A rack card's front panel needs one more tie to its circuit board, just beside the cable socket. Please design that bracket; each card has one, which makes 2,500 a year.

Take the axis of the board's 2.7 mm hole, at the board's top face, as datum. The panel's flat rear face is 6.07 mm in front of it. The panel has a countersunk hole for an M2.5 x 8 screw, 6.5 mm to the left and 3.05 mm above the board; the screw reaches 5.5 mm behind the panel. The cable socket's body begins 12.9 mm to the left.

The connectors on this board have ears 6.1 mm high, held by M2.5 x 10 screws with 5 mm washers. I don't want another screw length on the line.

When someone tugs the cable, count on 50 N pulling panel and board apart, all of it through this piece. It lives in dry cabinet air at 0 to 55 °C.

Two faces at right angles have to be joined, one on the board and one on the panel, with a thread in the second. A small zinc die casting does this in one piece and holds an M2.5 thread without an insert.

It is 6.1 mm high, like the connector ears, so the same M2.5 x 10 screw fits. A boss of 3.9 mm radius surrounds the board screw and gives the 5 mm washer a full seat.

The flange against the panel is 3.5 mm thick and tapped right through, so the panel screw can run out 2 mm behind it. It reaches 10 mm to the left, 2.9 mm short of the socket.

The panel screw pulls 2.6 mm beyond the boss. At 50 N the flange sees 50 x 2.6 / (6.1 x 3.45² / 6), about 11 MPa, which is little for zinc. Sides have 1° of draft from the top face, and the panel seat is flat and square.

The part in CadQuery (millimetres):

```python
"""Board holder."""

import math

import cadquery as cq

HOLE_Y = 6.07
M = 2.5
CLEAR_D = 2.7
EAR_H = 6.1
DRAFT = 1
HOLDER_R, FLANGE_T, FLANGE_IN, FLANGE_OUT = 3.9, 3.5, 10, 4.9
HOLDER_SCREW = (-6.5, EAR_H / 2)  # its tip stands 2 behind the flange


def holder_casting():
    back = FLANGE_T - HOLE_Y
    plan = (
        cq.Workplane("XY", origin=(0, 0, EAR_H))
        .moveTo(HOLDER_R, 0)
        .threePointArc((0, HOLDER_R), (-HOLDER_R, 0))
        .lineTo(-HOLDER_R, back)
        .lineTo(-FLANGE_IN, back)
        .lineTo(-FLANGE_IN, -HOLE_Y - 1)
        .lineTo(FLANGE_OUT, -HOLE_Y - 1)
        .lineTo(FLANGE_OUT, back)
        .close()
        .val()
    )
    plan = plan.fillet2D(0.6, [v for v in plan.Vertices() if abs(v.Y - back) < 0.1])
    foot = plan.offset2D(-EAR_H * math.tan(math.radians(DRAFT)), "intersection")[0]
    foot = foot.translate(cq.Vector(0, 0, -EAR_H))
    holder = cq.Workplane(obj=cq.Solid.makeLoft([plan, foot], True))
    # flat seat on the panel
    return holder.cut(
        cq.Workplane("XZ", origin=(0, -HOLE_Y, 0)).rect(4 * FLANGE_IN, 4 * EAR_H).extrude(2)
    )


casting = holder_casting()
result = (
    casting
    .copyWorkplane(cq.Workplane("XY", origin=(0, 0, EAR_H)))
    .pushPoints([(0, 0)])
    .hole(CLEAR_D)
    .copyWorkplane(cq.Workplane("XZ", origin=(0, -HOLE_Y, 0)))
    .pushPoints([HOLDER_SCREW])
    .hole(M)
)
```
